- Hand lever that switches a wall panel's 1,000 A main breaker. It is worked with the door open and live parts behind, in a hall at up to 40 °C.
- Datum: the pivot axis, with z = 0 on the pivot block's top. At off the lever points along −y; it swings 31.5° toward −x to on.
- Pivot: 10 mm shoulder, 16 mm long.
- It drives a handle whose axis runs parallel to y at x = −24.6, z = −88.7. The handle's 15 mm post, at y = −80, reaches from 87.5 to 109.5 mm off that axis. It leans 7.5° to +x at off, 22.5° to −x at on, and needs about 14 N m (estimate, before friction). After a trip the lever must press it past off, to as much as 8.5°, to reset the breaker.
- Ball knob: 40 mm, stud M10 × 20.
- Padlock: a 6.35 mm shackle runs along y through a fixed lug (x = −26 to −12, y = 28 to 35; hole at x = −19, z = 7.8, widening toward +y from 7 to 7.6 mm). If welded contacts stop the handle 3.3° short of off, it must not enter.
- Limits: the breaker's raised face round the handle at z = −1.8, trim wall at y = −300.
- 2,000 a year.

Pushed by its own post, about 0.1 m from its axis, the handle would take 14 / 0.1 = 140 N. With the knob 230 mm from the pivot, the hand gives most just before the contacts snap shut, with the handle 13.5° to −x. There the lever turns 0.93° for each degree of the handle, so it takes 14 / 0.93 / 0.23 = 65 N. That length still leaves 300 − 230 − 20 = 50 mm for fingers between knob and trim.

The lever is pressed from BMC, which insulates the hand. At 2,000 a year a mould pays, and it forms the pocket, lock hole and M10 thread in one piece.

The post leans as it turns and slides about 20 mm along the lever, so its pocket is 20 × 44 mm. Further cores in hub and arm leave a 5 mm skin on top, because thick lumps of BMC cure slowly.

A tab on the tail, 1.5 mm behind the lug, carries a 7 mm lock hole across the swing. With welded contacts, and the pocket's play taken up, the holes part by an estimated 2 mm. The 5 mm left straight through is too small for the shackle. If it leans it finds about 6 mm, which is still too small, but only narrowly, so a welded sample must prove it.

To reset a trip, the lever must first take up the pocket's play, and so turn 2.2° past off to bring the handle to 8.5°. With the tab 1 mm behind the lug, a 4 mm radius at its root would strike the lug at 1.5°, with the handle at only 7.8°. Even with a smaller radius, the tab's front face would clear the lug by less than 0.1 mm at 2.2°. So the arm's corners are 2 mm and that face stands at y = 36.5, which lets the lever turn about 3° past off before it touches.

The model, in CadQuery:

```python
"""Main lever. About its pivot, pointing to -y; z = 0 is its underside, which runs 0.2 above the pivot block's top. The pocket under its hub takes the main's handle, at a third of its length."""

import cadquery as cq

DRAFT = 0.6
LOCK_HOLE = 7
LEVER_L = 230
LEVER_T = 15.6
LEVER_LOCK_X = -19
LEVER_PLAY = 0.2
KNOB_Z = 27
KNOB_THREAD_L = 23
LEVER_LOCK_Z = LEVER_T / 2 - LEVER_PLAY
LEVER_TAB_YS = (36.5, 45)  # the tab by which the main is locked off; its front clears the block's lug as the lever resets a trip
LEVER_ARM = [(10, LEVER_TAB_YS[1]), (-28, LEVER_TAB_YS[1]), (-28, LEVER_TAB_YS[0]), (-10, LEVER_TAB_YS[0]), (-10, 12), (-14, 0), (-14, -150), (-10, -LEVER_L), (10, -LEVER_L), (20, -140), (20, -24), (14, 0), (10, 12)]
LEVER_HUB, LEVER_HUB_H, LEVER_END_D, KNOB_NECK = [(20, -22), (-30, -26), (-33, -80), (-28, -140), (18, -146), (23, -80)], 28, 36, 26
LEVER_SKIN, LEVER_CORE_R, LEVER_POCKET = 5, 2.5, ((-22, -2), (-112, -68))
HUB_CORES, ARM_CORE = [((-22, 12), (-62, -32)), ((4, 15), LEVER_POCKET[1]), ((-22, 12), (-136, -118))], ((-6, 7), (22 - LEVER_L, -152))


def outline(points, r):
    return cq.Sketch().polygon([*points, points[0]]).vertices().fillet(r)


def pocket(xs, ys, depth, draft, r):
    """A rectangle with corners r, extruded up from z = 0, narrowing by the draft. Its far end is rounded with LEVER_CORE_R."""
    profile = cq.Sketch().rect(xs[1] - xs[0], ys[1] - ys[0]).vertices().fillet(r)
    return (
        cq.Workplane("XY", origin=(sum(xs) / 2, sum(ys) / 2, 0))
        .placeSketch(profile)
        .extrude(depth, taper=draft)
        .faces(">Z")
        .edges()
        .fillet(LEVER_CORE_R)
    )


hub = (
    cq.Workplane("XY")
    .placeSketch(outline(LEVER_HUB, 8))
    .extrude(LEVER_HUB_H, taper=5)
    .faces(">Z")
    .edges()
    .fillet(4)
)
arm = cq.Workplane("XY").placeSketch(outline(LEVER_ARM, 2)).extrude(LEVER_T, taper=2)  # a radius of 4 at the tab's root would strike the lug on a reset
end = cq.Workplane("XY", origin=(0, -LEVER_L, 0)).circle(LEVER_END_D / 2).extrude(LEVER_T, taper=2)
neck = cq.Workplane("XY", origin=(0, -LEVER_L, LEVER_T)).circle(KNOB_NECK / 2).extrude(KNOB_Z - LEVER_T, taper=15)
part = hub.union(arm).union(end).union(neck)

part = part.cut(pocket(*LEVER_POCKET, LEVER_HUB_H - LEVER_SKIN, 1, 6))
for core in HUB_CORES:
    part = part.cut(pocket(*core, LEVER_HUB_H - LEVER_SKIN, 2, 4))
part = part.cut(pocket(*ARM_CORE, LEVER_T - LEVER_SKIN, 2, 4))

pivot_hole = cq.Workplane("XY").circle(10.2 / 2).extrude(LEVER_T, taper=-DRAFT)
lock_hole = (
    cq.Workplane("ZX", origin=(LEVER_LOCK_X, LEVER_TAB_YS[0], LEVER_LOCK_Z))
    .circle(LOCK_HOLE / 2)
    .extrude(LEVER_TAB_YS[1] - LEVER_TAB_YS[0])
)
knob_hole = cq.Workplane("XY", origin=(0, -LEVER_L, KNOB_Z)).circle(10 / 2).extrude(-KNOB_THREAD_L)

result = part.cut(pivot_hole).cut(lock_hole).cut(knob_hole)
```
